Intermediate shaft of a two-stage right-angle gearbox: a helical wheel drives it, and it drives a bevel wheel. 6,000 a year. Distances in mm along its axis from the crossing with the output axis.

- Bevel wheel, at 90 degrees: 41 teeth, outer module 1.85, pressure angle 20 degrees, left-hand spiral of 25 degrees, pitch cone 73.69 degrees, face 11, profile shift -0.25, addendum 0.6 and dedendum 1.3 modules.
- Two tapered roller bearings, bore 15, with inner rings at 43 to 54 and 66.5 to 77.5. A 0.5 shim lies before the first. They are pressed on from the far end.
- Helical wheel: bore 12, hub from 77.5 to 91, key 4 x 4 x 12 centred at 84.5 and sunk 2.5, then a 0.5 shim and a circlip DIN 471 12 x 1.
- A wall stands at 95.
- Peak torque 14 N m, with 1,380 N across the bevel teeth; 1,224 rpm in oil.

With a wheel cone of 73.69 degrees the pinion gets 41 / tan 73.69 = 12 teeth. Their root is only 14 mm across at the small end. A separate pinion would have almost no wall round a bore, so teeth and shaft are one piece of 16MnCr5.

It is turned from bar, and the teeth and keyway are milled. The teeth are hardened and smoothed in a vibrator, and the seats ground. A profile shift of +0.25 thickens the small teeth, and 0.025 mm of crowning at each end keeps contact off the edges.

Behind the head, diameters fall from the collar to the far end, so everything goes on from there: a 20 mm collar for the shim, 15 mm journals, a 12 mm wheel seat. The tangential tooth force alone bends the undercut beside the collar with 1,380 x 11.4 = 15.7 N m on 293 mm3, or 54 MPa. The end at 94 leaves 1.5 mm behind the circlip's groove and 1 mm to the wall.

The part in CadQuery (millimetres):

```python
"""Bevel pinion shaft."""

import math
import cadquery as cq

LEAD_IN = 0.5
BEARING_FIT = 0.01
SEAT_FIT = 0.02
GEAR_FIT = 0.03
SHIM = 0.5      # the middle size of each shim pack, which is chosen in steps of 0.05
PRESSURE_ANGLE = 20
BEVEL_MODULE, BEVEL_FACE, SPIRAL, BEVEL_BACKLASH = 1.85, 11, 25, 0.08      # backlash of each gear
BEVEL_FILLET = 0.75      # at the roots, which are full round at the toe
BEVEL_PINION = dict(teeth=12, mate=41, addendum=1.1, dedendum=0.8, shift=0.25, hand=-1, crowning=0.025)      # crowning: off each flank at toe and heel
BEVEL_WHEEL = dict(teeth=41, mate=12, addendum=0.6, dedendum=1.3, shift=-0.25, hand=1, crowning=0)
CONE = BEVEL_MODULE / 2 * math.hypot(BEVEL_PINION["teeth"], BEVEL_WHEEL["teeth"])
PINION_BEARING = (15, 35, 11.75)
PINION_FRONT, PINION_BACK = 43, 77.5      # the outer faces of their cones
PINION_COLLAR_D, PINION_SHAFT_END = 20, 94
HELICAL_SEAT = 12
HELICAL_HUB_LENGTH = 13.5
HELICAL_KEY = (4, 12, 2.5)      # DIN 6885 A
HELICAL_CLIP = (11.5, 1, 1.1)
HELICAL_CLIP_Y = PINION_BACK + HELICAL_HUB_LENGTH + SHIM
HELICAL_KEY_Y = (PINION_BACK + HELICAL_CLIP_Y) / 2


def tan(angle):
    return math.tan(math.radians(angle))


def clip_groove(clip, face, way=1):
    """From where to where a circlip's groove runs. The ring lies on a face, and beyond it (way) on the flank that takes its load."""
    flank = face + way * clip[1]
    return sorted((flank, flank - way * clip[2]))


def keyway_floor(key, shaft, middle):
    """The floor of a keyway on the +x side of a shaft along z."""
    return cq.Plane((shaft / 2 - key[2], 0, middle), (0, 1, 0), (1, 0, 0))


def bevel_cones(gear):
    """Root, pitch and tip cone angles, in radians. The apex is the origin and the gear lies below it."""
    pitch = math.atan2(gear["teeth"], gear["mate"])
    return pitch - math.atan(gear["dedendum"] * BEVEL_MODULE / CONE), pitch, pitch + math.atan(gear["addendum"] * BEVEL_MODULE / CONE)


def bevel_flank(gear, cone, distance, side):
    """A point of the tooth gap on the +y side: a spherical involute on a spiral. Side 0 is the gap's middle, 1 and -1 are its flanks."""
    pitch = bevel_cones(gear)[1]
    base = math.asin(math.sin(pitch) * math.cos(math.radians(PRESSURE_ANGLE)))
    involute = lambda a: math.acos(math.cos(a) / math.cos(base)) / math.sin(base) - math.acos(math.tan(base) / math.tan(a)) if a > base else 0.6 * (a - base)
    half = (math.pi / 2 - 2 * gear["shift"] * tan(PRESSURE_ANGLE) + BEVEL_BACKLASH / BEVEL_MODULE) / gear["teeth"] + involute(cone) - involute(pitch)
    half += gear["crowning"] * (2 * (CONE - distance) / BEVEL_FACE - 1) ** 2 / (distance * math.sin(pitch))
    turn = math.pi / 2 + side * half + gear["hand"] * tan(SPIRAL) * math.log(distance / (CONE - BEVEL_FACE / 2)) / math.sin(pitch)
    return cq.Vector(math.sin(cone) * math.cos(turn), math.sin(cone) * math.sin(turn), -math.cos(cone)) * distance


def bevel_gap(gear):
    """One tooth gap with its root fillets, lofted through five flat sections from toe to heel."""
    root, pitch, tip = bevel_cones(gear)
    sections = []
    for distance in (CONE - BEVEL_FACE - 1 + (BEVEL_FACE + 2) * k / 4 for k in range(5)):
        normal = bevel_flank(gear, pitch, distance, 0).normalized()

        def flat(cone, side):
            point = bevel_flank(gear, cone, distance, side)
            point = bevel_flank(gear, cone, distance ** 2 / point.dot(normal), side)
            return point * (distance / point.dot(normal))

        corners = flat(root, 1), flat(root, -1)
        foot = root + min(BEVEL_FILLET * tan(45 - PRESSURE_ANGLE / 2) / math.cos(math.radians(SPIRAL)), 0.44 * (corners[1] - corners[0]).Length) / distance      # where fillet and flank meet
        left, right = ([flat(foot + (tip - foot) * k / 6.7, side) for k in range(8)] for side in (1, -1))
        over = [point + (left[-1] + right[-1] - left[0] - right[0]) * 0.1 for point in (left[-1], right[-1])]
        flanks = [cq.Edge.makeSpline(points, parameters=list(range(8))) for points in (left, right[::-1])]
        along = (corners[1] - corners[0]).normalized() * (left[0] - corners[0]).Length
        floor = corners[0] + along, corners[1] - along
        sections.append(cq.Wire.assembleEdges([
            flanks[0],
            cq.Edge.makeLine(left[-1], over[0]),
            cq.Edge.makeLine(over[0], over[1]),
            cq.Edge.makeLine(over[1], right[-1]),
            flanks[1],
            cq.Edge.makeTangentArc(floor[1], along, right[0]),
            cq.Edge.makeLine(floor[0], floor[1]),
            cq.Edge.makeTangentArc(floor[0], along * -1, left[0]),
        ]))
    return cq.Solid.makeLoft(sections)


def bevel_corner(gear, cone, distance):
    """Radius and height at which a cone meets the toe or heel face of the blank."""
    slant = distance / math.cos(cone - bevel_cones(gear)[1])
    return slant * math.sin(cone), -slant * math.cos(cone)


def bevel_pinion_profile():
    """From the toe to the shaft's end; z is minus the distance from the cones' apex."""
    root, pitch, tip = bevel_cones(BEVEL_PINION)
    toe, heel = bevel_corner(BEVEL_PINION, pitch, CONE - BEVEL_FACE)[1], bevel_corner(BEVEL_PINION, root - 0.02, CONE)
    journal, seat, collar = (PINION_BEARING[0] + BEARING_FIT) / 2, (HELICAL_SEAT + GEAR_FIT) / 2, PINION_COLLAR_D / 2
    front, step, (low, high) = SHIM - PINION_FRONT, 0.5 - PINION_BACK, clip_groove(HELICAL_CLIP, -HELICAL_CLIP_Y, -1)
    return [(0, toe), (-toe * math.tan(tip), toe), bevel_corner(BEVEL_PINION, tip, CONE), heel, (heel[0], front + 2), (collar, front + 2),
            (collar, front), (journal - 0.3, front), (journal - 0.3, front - 1.5), (journal, front - 1.5), (journal, step + LEAD_IN), (journal - LEAD_IN, step),
            (seat, step), (seat, high), (HELICAL_CLIP[0] / 2, high), (HELICAL_CLIP[0] / 2, low), (seat, low),
            (seat, LEAD_IN - PINION_SHAFT_END), (seat - LEAD_IN, -PINION_SHAFT_END), (0, -PINION_SHAFT_END)]


gap = bevel_gap(BEVEL_PINION)
gaps = (
    cq.Workplane("XY")
    .polarArray(0, 180 / BEVEL_PINION["teeth"], 360, BEVEL_PINION["teeth"])
    .eachpoint(lambda location: gap.moved(location))
)
keyway = (
    cq.Workplane(keyway_floor(HELICAL_KEY, HELICAL_SEAT, -HELICAL_KEY_Y))
    .slot2D(HELICAL_KEY[1], HELICAL_KEY[0] - SEAT_FIT, 90)
    .extrude(HELICAL_KEY[0])
)
shaft = (
    cq.Workplane("XZ")
    .polyline(bevel_pinion_profile())
    .close()
    .revolve(360, (0, 0, 0), (0, 1, 0))
    .cut(gaps)
    .cut(keyway)
)

result = shaft
```
